Please design the seat and back legs of a low beach chair, as one frame. Datum: the underside of the sitting surface where its rear edge meets the chair's uprights, on the centreline, 165 mm above the ground. The seat rises 24.5° toward the front; its tails stand on the sand.

The uprights are 30 mm wide, 300 mm apart inside and 298 at the cross bars, at 99.5° to the seat. Between them one cross bar supports the frame 8 to 19 mm ahead of the datum and 32 below; another, the lock bar, holds it down 46 to 58 behind and 4.5 above. These are measured along the seat and square to it.

Loads: 1,100 N on the seat, 300 N up at the tails. Sitting area: at least 320 x 200 mm.

For carrying, it slides flat between the uprights, through a 41 mm gap between the bars and over 0.5 mm nubs on the lock bar, until its tails meet a stop, the foot stretcher. Two sprung tongues, outer faces at ±117.5 and near edges 96 mm from that stop, must then hold it.

Sun, salt, 50,000 a year.

Two rails do the work, and slats spread the sitter over them. I mould both in one piece from UV-stabilised PP-GF30, open underneath so that the mould pulls straight.

**Rails.** Each is 28 mm wide and 36 deep, with 4 mm walls and about 1.5 mm of play on each side. The sitter's 1,100 N in mid-seat acts about 107 mm ahead of the lower bar: 1,100 × cos 24.5° × 107 / 2 = 54 N·m a rail, or at most some 23 MPa at the lower edge. The tails are cut to lie flat on the ground.

**Slats.** Four, 43 mm wide on a 66 mm pitch, make 241 mm of depth. They are 360 mm wide, so the rear one stops against the uprights. Each spans 239 mm between the rails; three ribs under it hang 6 to 17 mm below its rims there. The front slat has a hand hold.

**Catch.** A barb on each rail's inner wall stands 3.8 mm out, with a 20° ramp going in and 50° coming out.

The model, in FreeCAD:

```python
"""Seat frame. The origin is the brief's datum; x runs forward along the seat and z up square to it, so x rises 24.5° from level and z leans 24.5° back from plumb."""

import math
import FreeCAD as App
import Part
from FreeCAD import Vector

WIDTH = 360
LEAN = 34  # the back, from upright
SLOPE = 24.5  # the seat, from level
SPREAD = LEAN - SLOPE  # seat and back stand this far past square
WALL, RIB = 3.5, 2.4
DRAFT = 1
RIB_DRAFT = 0.6
EDGE = 4
INNER_EDGE = 1  # in the channels; the ribs' roots are left sharp
BAR_RIBS = 9  # along a bar
STILE_WIDTH = 30
STILE_OUT = WIDTH / 2
STILE_IN = STILE_OUT - STILE_WIDTH
TOE_RISE = 9
FLAT_FROM = 270
STRETCHER = (33, 51)
BEARING_LOW = 140
NUB_WIDTH = 4
NUB_HIGH = 0.5
SEAT_STOP = 205  # where the rear slat meets the stiles
CATCH_LAND = 1
RAIL_WIDTH = 28
SIDE_PLAY, RAIL_WALL = 2.5, 4
RAIL_OUT = STILE_IN - SIDE_PLAY
RAIL_IN = RAIL_OUT - RAIL_WIDTH
RAIL_MID = RAIL_OUT - RAIL_WIDTH / 2
RAIL_TOP, RAIL_BOTTOM = EDGE, -32
TAIL, NOSE = -343, 176  # the rail's end, and where its underside starts to curve up
SLATS, SLAT_PITCH, SLAT_WIDTH, SLAT_DEPTH = 4, 66, 43, 12
SLAT_CORNER, SLAT_EDGE, SLAT_FALL = 8, 3.5, 5  # the front slat's top falls by this angle
SEAT_FRONT = (SLATS - 1) * SLAT_PITCH + SLAT_WIDTH
DISH, DISH_START, DISH_TURN = 7, 118, 90  # depth, half width, and where it turns hollow
TIE, TIE_TOP = (-212, -186), 2.5  # the rear stretcher
TIE_BOTTOM, RAIL_RIBS, SLAT_RIBS, SLAT_RIB = -20, 17, 3, 2.6
KEELS = [(16, 16, 16), (16, 16, 16), (14, 12, 6), (17, 12, 6)]  # how far each slat's ribs belly below its rims
GRIP_LENGTH, GRIP_DEPTH, GRIP_CORNER = 100, 9, 4  # the hand hold in the front slat's rear edge
PIP_AT, PIP_LENGTH = -194, 18  # a low ridge across each rail, which clears the lock bar's nub when the frames are nested
PAD_AT, PAD_LENGTH = -49, 20  # the lock bar bears on a pad as high as the ridge, which so passes under it
TONGUE_WIDTH = 18
BARB, BARB_LEAD, BARB_HOLD = 3.8, 20, 50  # how far it stands off the rail, and the angles of its ramps in and out
BARB_PAST = 1.5  # its crest lies this far past the tongue when the tails stand on the foot stretcher


def tan(degrees):
    return math.tan(math.radians(degrees))


def way(degrees):
    """The direction so many degrees up from forward."""
    return Vector(math.cos(math.radians(degrees)), 0, math.sin(math.radians(degrees)))


LEG_RADIUS = (FLAT_FROM**2 + TOE_RISE**2) / (2 * TOE_RISE)
STOP_RISE = LEG_RADIUS - math.sqrt(LEG_RADIUS**2 - (FLAT_FROM - SEAT_STOP) ** 2)
SEAT = App.Placement(way(LEAN) * (STOP_RISE - TOE_RISE) + way(90 + LEAN) * SEAT_STOP,
                     App.Rotation(Vector(0, 1, 0), -SLOPE))


def crossing(level, z):
    """The x on the back frame at which that level of the seat passes through its z."""
    return SEAT_STOP + level / math.cos(math.radians(SPREAD)) - (z - STOP_RISE) * tan(SPREAD)


def inside(span, by=WALL):
    return span[0] + by, span[1] - by


def both(shape):
    """The shape, and its twin on the other side of the chair."""
    return [shape, shape.mirror(Vector(), Vector(0, 1, 0))]


def border(faces):
    """The edges round a patch of faces."""
    edges = [edge for face in faces for edge in face.Edges]
    return [edge for edge in edges if sum(edge.isSame(other) for other in edges) == 1]


def tangent_arc(start, along, end):
    """An arc to end that leaves start in the direction along, a unit vector."""
    chord = end - start
    aim = along + chord * (1 / chord.Length)
    middle = start + aim * (chord.Length**2 / (2 * aim.dot(chord)))
    return Part.Arc(start, middle, end).toShape()


def rounded(centres, radii, zs):
    """A solid whose outline runs round two or four centres, with one of the radii at each of the zs."""
    turn = 360 / len(centres)
    outlines = []
    for radius, z in zip(radii, zs):
        arcs = [Part.makeCircle(radius, Vector(x, y, z), Vector(0, 0, 1), k * turn, (k + 1) * turn)
                for k, (x, y) in enumerate(centres)]
        lines = [Part.makeLine(a.Vertexes[-1].Point, b.Vertexes[0].Point)
                 for a, b in zip(arcs, arcs[1:] + arcs[:1])]
        outlines.append(Part.Wire([edge for pair in zip(arcs, lines) for edge in pair]))
    return Part.makeLoft(outlines, True, True)


def block(xs, ys, zs, angle=DRAFT, level=0, corner=0, edge=0):
    """A drafted block that narrows from zs[0] to zs[1], and spans xs and ys at z = level; edge rounds it along its top."""
    up = 1 if zs[1] > zs[0] else -1
    grows = [up * (level - z) * tan(angle) for z in zs]  # from the level to each end
    if corner:
        (x1, x2), (y1, y2) = inside(xs, corner), inside(ys, corner)
        body = rounded([(x2, y2), (x1, y2), (x1, y1), (x2, y1)], [corner + grow for grow in grows], zs)
    else:
        (z1, g1), (z2, g2) = sorted(zip(zs, grows))
        # a wedge tapers along its own y, which is turned up to z here; its z turns to x, and its x to y
        body = Part.makeWedge(
            ys[0] - g1, z1, xs[0] - g1, xs[0] - g2, ys[0] - g2,
            ys[1] + g1, z2, xs[1] + g1, xs[1] + g2, ys[1] + g2,
        ).rotated(Vector(), Vector(1, 1, 1), 120)
    if edge:
        top = [e for e in body.Edges if abs(e.CenterOfMass.z - max(zs)) < 0.01]
        body = body.makeFillet(edge, sorted(top, key=lambda e: e.Length)[-2:])
    return body


def rib(start, end, zs, thick=RIB):
    """A rib from start to end, with its root at zs[0]; it has its thickness there, or at z = 0 if that is further down."""
    plate = block((0, math.dist(start, end)), (-thick / 2, thick / 2), zs, RIB_DRAFT, level=min(zs[0], 0))
    turn = math.degrees(math.atan2(end[1] - start[1], end[0] - start[0]))
    return plate.rotated(Vector(), Vector(0, 0, 1), turn).translated(Vector(start[0], start[1], 0))


def cross_ribs(xs, ys, zs):
    """A rib at each x, between the walls ys of a stile or rail."""
    near, far = inside(ys, WALL / 2)
    return [rib((x, near), (x, far), zs) for x in xs]


def bar_ribs(xs, half, zs):
    """Evenly spaced ribs between the walls xs of a cross bar that is twice half long."""
    (near, far), pitch = inside(xs, WALL / 2), 2 * half / (BAR_RIBS + 1)
    return [rib((near, k * pitch - half), (far, k * pitch - half), zs) for k in range(1, BAR_RIBS + 1)]


BEARING = (BEARING_LOW, crossing(RAIL_BOTTOM, 0))
TONGUE_XS = (sum(BEARING) - TONGUE_WIDTH) / 2, (sum(BEARING) + TONGUE_WIDTH) / 2
RAIL_YS = (RAIL_IN, RAIL_OUT)
SLAT_RIB_XS = [WALL / 2 + k * (SLAT_WIDTH - WALL) / (SLAT_RIBS + 1) for k in range(1, SLAT_RIBS + 1)]
BARB_AT = TAIL + TONGUE_XS[0] - STRETCHER[1] - BARB_PAST


def dish():
    """All that lies under the slats' curve."""
    def at(y, z):
        return Vector(-2 * SEAT_FRONT, y, z)

    turn = -DISH * (1 - DISH_TURN / DISH_START)
    outline = Part.Wire([
        Part.makePolygon([at(-DISH_START, 0), at(-WIDTH, 0), at(-WIDTH, -WIDTH),
                          at(WIDTH, -WIDTH), at(WIDTH, 0), at(DISH_START, 0)]),
        tangent_arc(at(DISH_START, 0), Vector(0, -1, 0), at(DISH_TURN, turn)),
        Part.Arc(at(DISH_TURN, turn), at(0, -DISH), at(-DISH_TURN, turn)).toShape(),
        tangent_arc(at(-DISH_START, 0), Vector(0, 1, 0), at(-DISH_TURN, turn)),
    ])
    return Part.Face(outline).extrude(Vector(4 * SEAT_FRONT, 0, 0))


def slat(front, inset):
    """A solid slat; inset, the ribbed room under it. The front one falls away, and has the hand hold."""
    depths = (-2 * DISH, SLAT_DEPTH + 1)
    body = block(inside((0, SLAT_WIDTH), inset), inside((-STILE_OUT, STILE_OUT), inset), depths, corner=SLAT_CORNER - inset)
    if front:
        body = body.cut(block(inside((-GRIP_DEPTH, GRIP_DEPTH), -inset), inside((-GRIP_LENGTH / 2, GRIP_LENGTH / 2), -inset),
                              depths[::-1], corner=GRIP_CORNER + inset))
        if not inset:
            centres = [(edge, edge.CenterOfMass) for edge in body.Edges]
            mouth = [edge for edge, c in centres if abs(c.x) < 1 and abs(c.y) < GRIP_LENGTH and abs(c.z) < SLAT_DEPTH]
            body = body.makeFillet(GRIP_CORNER, mouth)
    top = dish().rotated(Vector(), Vector(0, 1, 0), SLAT_FALL if front else 0).translated(Vector(0, 0, SLAT_DEPTH - inset))
    body = body.common(top)
    if inset:
        body = body.cut([
            rib((x, ys[0] - 1), (x, ys[1] + 1), (SLAT_DEPTH, -2 * DISH), SLAT_RIB)
            for x in SLAT_RIB_XS
            for ys in [(-STILE_OUT, -RAIL_OUT), (-RAIL_IN, RAIL_IN), (RAIL_OUT, STILE_OUT)]
        ])
    else:
        rim = border([f for f in body.Faces if f.CenterOfMass.z > 0])  # round the top
        body = body.makeFillet(SLAT_EDGE, rim)
    return body.cut(dish())


def slats(inset=0):
    plain, front = slat(False, inset), slat(True, inset)
    return [(front if k == SLATS - 1 else plain).translated(Vector(k * SLAT_PITCH, 0, 0)) for k in range(SLATS)]


def keel(drop):
    """The part of a slat's rib that hangs below the rims, from rail to rail."""
    def at(y, z):
        return Vector(-SLAT_RIB, y, z)

    half, end = RAIL_IN + RAIL_WALL / 2, -drop / 2
    outline = Part.Wire([
        Part.Arc(at(-half, end), at(0, -DISH - drop), at(half, end)).toShape(),
        Part.makePolygon([at(half, end), at(half, SLAT_DEPTH), at(-half, SLAT_DEPTH), at(-half, end)]),
    ])
    return (
        Part.Face(outline)
        .extrude(Vector(2 * SLAT_RIB, 0, 0))
        .common(rib((0, -RAIL_OUT), (0, RAIL_OUT), (SLAT_DEPTH, RAIL_BOTTOM), SLAT_RIB))
        .common(dish())
    )


def barb_outline(inset, z):
    """The barb's corners at z, with its crest and ramps drawn in by inset; its root lies within the rail's wall."""
    root = BARB + RAIL_WALL / 2
    hold, lead = -inset * tan(BARB_HOLD / 2), inset * tan(BARB_LEAD / 2) - CATCH_LAND
    points = [(hold, 0), (hold + root / tan(BARB_HOLD), root), (lead - root / tan(BARB_LEAD), root), (lead, 0), (hold, 0)]
    return [Vector(BARB_AT + x, RAIL_IN - BARB + inset + y, z) for x, y in points]


def seat_blank():
    """The seat frame's outside, before it is hollowed."""
    def at(x, z):
        return Vector(x, -WIDTH, z)

    rail = block((TAIL, SEAT_FRONT - WALL / 2), RAIL_YS, (RAIL_TOP, RAIL_BOTTOM), RIB_DRAFT, corner=EDGE + 0.5, edge=EDGE)
    start, end = at(NOSE, RAIL_BOTTOM), at(SEAT_FRONT - WALL + 1, 0)
    nose = Part.Face(Part.Wire([
        tangent_arc(start, Vector(1, 0, 0), end),
        Part.makePolygon([end, at(SEAT_FRONT, 0), at(SEAT_FRONT, 2 * RAIL_BOTTOM),
                          at(0, 2 * RAIL_BOTTOM), at(0, RAIL_BOTTOM), start]),
    ])).extrude(Vector(0, 2 * WIDTH, 0))
    ground = Part.makeBox(4 * WIDTH, 4 * WIDTH, WIDTH, Vector(-2 * WIDTH, -2 * WIDTH, -WIDTH))
    ground.Placement = SEAT.inverse()
    rail = rail.cut(nose).cut(ground)  # the sole lies flat on the ground
    nub_zs = (RAIL_TOP, RAIL_TOP + NUB_HIGH)
    reach = (PIP_LENGTH - NUB_WIDTH) / 2
    pip = rounded([(PIP_AT, RAIL_MID + reach), (PIP_AT, RAIL_MID - reach)],
                  [NUB_WIDTH / 2, NUB_WIDTH / 2 - NUB_HIGH * tan(30)], nub_zs)
    pad = block(inside((PAD_AT, PAD_AT), -PAD_LENGTH / 2), inside((RAIL_MID, RAIL_MID), -PIP_LENGTH / 2),
                nub_zs, 30, level=RAIL_TOP)
    # the barb, on the inner wall
    top, bottom = barb_outline(0, 0), barb_outline(WALL * tan(DRAFT), -WALL)
    sides = [[a, b, d, c, a] for a, b, c, d in zip(top, top[1:], bottom, bottom[1:])]
    barb = Part.Solid(Part.Shell([Part.Face(Part.makePolygon(points)) for points in [top, bottom] + sides]))
    rail = rail.fuse([pip, pad, barb])
    stretcher = block(TIE, (-RAIL_MID, RAIL_MID), (TIE_TOP, TIE_BOTTOM), edge=TIE_TOP)
    return stretcher.fuse(both(rail)).fuse(slats())


low, bore = RAIL_BOTTOM - 1, inside(RAIL_YS, RAIL_WALL)
through, zs = (TAIL + RAIL_WALL, SEAT_FRONT + SLAT_WIDTH), (SLAT_DEPTH - WALL / 2, low)

# a rail's walls, spine and cross ribs run on up inside the slats
webs = (
    block(through, RAIL_YS, (SLAT_DEPTH, low), RIB_DRAFT)
    .cut(block((TAIL, 2 * SEAT_FRONT), bore, (low, SLAT_DEPTH), RIB_DRAFT))
    .fuse([rib((TAIL, RAIL_MID), (SEAT_FRONT, RAIL_MID), zs)])
    .fuse(cross_ribs([SEAT_FRONT - (SLAT_WIDTH + k * SLAT_PITCH) / 2 for k in range(RAIL_RIBS)], RAIL_YS, zs))
)

# under the slats and in the rails
first, *others = slats(WALL) + [block(through, ys, (low, RAIL_TOP - RAIL_WALL), RIB_DRAFT)
                                for ys in [bore, (-bore[1], -bore[0])]]
rooms = first.fuse(others).cut(both(webs))

# the ribbed room in the rear stretcher
tie = block(inside(TIE), (-RAIL_IN, RAIL_IN), (TIE_BOTTOM, TIE_TOP - WALL),
            level=TIE_TOP - WALL, edge=INNER_EDGE).cut(bar_ribs(TIE, RAIL_IN, (0, low)))

frame = (
    seat_blank()
    .cut(rooms.Solids + tie.Solids)
    .fuse([keel(drop).translated(Vector(k * SLAT_PITCH + x, 0, 0))
           for k, drops in enumerate(KEELS) for x, drop in zip(SLAT_RIB_XS, drops)])
    .removeSplitter()
)

result = frame
Part.show(result)
```
